Across the top of a bottle filler's portal goes a cover that joins the fronts of two 20 mm square posts, centred 235 mm each side of the middle, and trips the lift's home switch. Measured from the posts' tops and front faces, M5 nuts sit in the front slots 31 mm down; a tie bar between the posts stands 1.5 mm proud of them and has M5 nuts 10 mm back, at x = -2 and 8.5, for a hose arm that lies on the cover; the switch's 4 mm wide lever comes up at x = -245, 12 to 16 mm in front, and must be met 43 mm down; and the lift's plates rise to 59 mm below the tops, or 45 mm behind the switch. Sideways the portal sees 61 N, perfume may splash it, and 60 are made a year.

Two faces need covering, so the piece is an angle of 1.5 mm 304, laser-cut and folded. It is 498 mm long, 4 mm past the posts on each side. The top lies on the tie bar and the 43 mm front flange lies against the posts, ending 19 mm above the lift's plates and 5 mm above the part that carries the switch.

The switch needs a flat striker where there is otherwise no metal. A 20 mm neck runs down from the flange's left end and is bent forward into a flag, its underside 43 mm below the posts' tops. The flag is 42 mm long and reaches 17 mm forward, so it covers the lever with 1 mm to spare in front. Made in the same sheet, it needs no screws and no setting of its own.

The hose arm's screws pass through two 5.5 mm holes into the tie bar, clamping the cover between. There is also a second hole above each post screw, and four 30 mm slots in the top.

The part in build123d (millimetres):

```python
"""Crossbar. The origin lies on its top, 3 mm above the tops of the uprights (the posts) and over their front faces.

Names that end in _H are heights above the machine's deck, which lies 450 mm below the uprights' tops.
The flag at the left end trips the lift's home switch.
"""

from build123d import *

CLEAR = {3: 3.4, 4: 4.5, 5: 5.5}  # clearance holes by thread
SHEET = 1.5
CORNER = 2  # radius on the free corners of folded pieces
PORTAL_WIDTH = 490
CELL = 20
UPRIGHT_X = (PORTAL_WIDTH - CELL) / 2
UPRIGHT_Y = CELL / 2
CROSSBAR_LENGTH, CROSSBAR_HEIGHT, CROSSBAR_H = 498, 43, 453
CROSSBAR_SCREW_H, CROSSBAR_SPARE_H, CROSSBAR_SLOT_XS = 419, 434, (182, 218)
ARM_X = 5
ARM_SCREW_XS = (-7, 3.5)
FLAG_H, FLAG_NECK, FLAG_LENGTH, FLAG_WIDTH, FLAG_REACH = 407, 20, 42, 11, 17


def grid(dx, dy, x=0, y=0, nx=2, ny=2):
    """Points of a rectangular pattern about (x, y)."""
    return [(x + (i - (nx - 1) / 2) * dx, y + (j - (ny - 1) / 2) * dy) for i in range(nx) for j in range(ny)]


def outline(*corners):
    """A closed outline through corners (x, y) or (x, y, radius)."""
    with BuildSketch() as sketch:
        Polygon(*[c[:2] for c in corners], align=None)
        for x, y, radius in (c for c in corners if len(c) == 3):
            fillet(sketch.vertices().sort_by_distance((x, y, 0))[0], radius)
    return sketch.sketch


def inside_of(corners, t):
    """The line that runs t to the left of the line through corners."""
    points = [Vector(c) for c in corners]
    lefts = [Vector(0, 0, 1).cross((b - a).normalized()) for a, b in zip(points, points[1:])]
    return [tuple(p + (a + b) * (t / (1 + a.dot(b))))[:2] for p, a, b in zip(points, lefts[:1] + lefts, lefts + lefts[-1:])]


def folded(t, *corners, radius=None):
    """Section of a bent sheet that lies to the left of the line through corners."""
    radius, other = radius or t, inside_of(corners, t)
    turns = [(Vector(b) - Vector(a)).cross(Vector(c) - Vector(b)).Z > 0 for a, b, c in zip(corners, corners[1:], corners[2:])]
    near = [corners[0], *[(*c, radius + t * left) for c, left in zip(corners[1:], turns)], corners[-1]]
    far = [other[0], *[(*c, radius + t * (not left)) for c, left in zip(other[1:], turns)], other[-1]]
    return outline(*near, *far[::-1])


def holes(plane, d, points, depth):
    with Locations(plane), Locations(*points):
        Hole(d / 2, depth)


def round_corners(folded_part, t):
    """Rounds the four free corners of a strip that has just been folded."""
    fillet(folded_part.edges().filter_by(lambda edge: abs(edge.length - t) < 0.001), CORNER)


UPRIGHTS = grid(2 * UPRIGHT_X, 0, y=UPRIGHT_Y, ny=1)

left, low = CORNER - CROSSBAR_LENGTH / 2, FLAG_H - CROSSBAR_H
tip, edge = left + FLAG_NECK - FLAG_LENGTH, FLAG_WIDTH - FLAG_REACH
with BuildPart() as crossbar:
    extrude(Plane.YZ * folded(SHEET, (CELL, 0), (-SHEET, 0), (-SHEET, -CROSSBAR_HEIGHT)), CROSSBAR_LENGTH / 2, both=True)
    round_corners(crossbar, SHEET)
    extrude(Plane.YZ.offset(left) * folded(SHEET, (-FLAG_REACH, low), (0, low), (0, CORNER - CROSSBAR_HEIGHT)), FLAG_NECK)
    extrude(Plane.XY.offset(low) * outline((tip, -FLAG_REACH, CORNER), (left, -FLAG_REACH), (left, edge), (tip, edge, CORNER)), SHEET)
    holes(Plane.XZ, CLEAR[5], [(x, h - CROSSBAR_H) for x, _ in UPRIGHTS for h in (CROSSBAR_SCREW_H, CROSSBAR_SPARE_H)], SHEET)
    with BuildSketch():
        with Locations(*[(s * x, UPRIGHT_Y) for s in (-1, 1) for x in CROSSBAR_SLOT_XS]):
            SlotOverall(30, CLEAR[4])
    extrude(amount=-SHEET, mode=Mode.SUBTRACT)
    holes(Plane.XY, CLEAR[5], [(ARM_X + x, UPRIGHT_Y) for x in ARM_SCREW_XS], SHEET)

result = crossbar.part
```
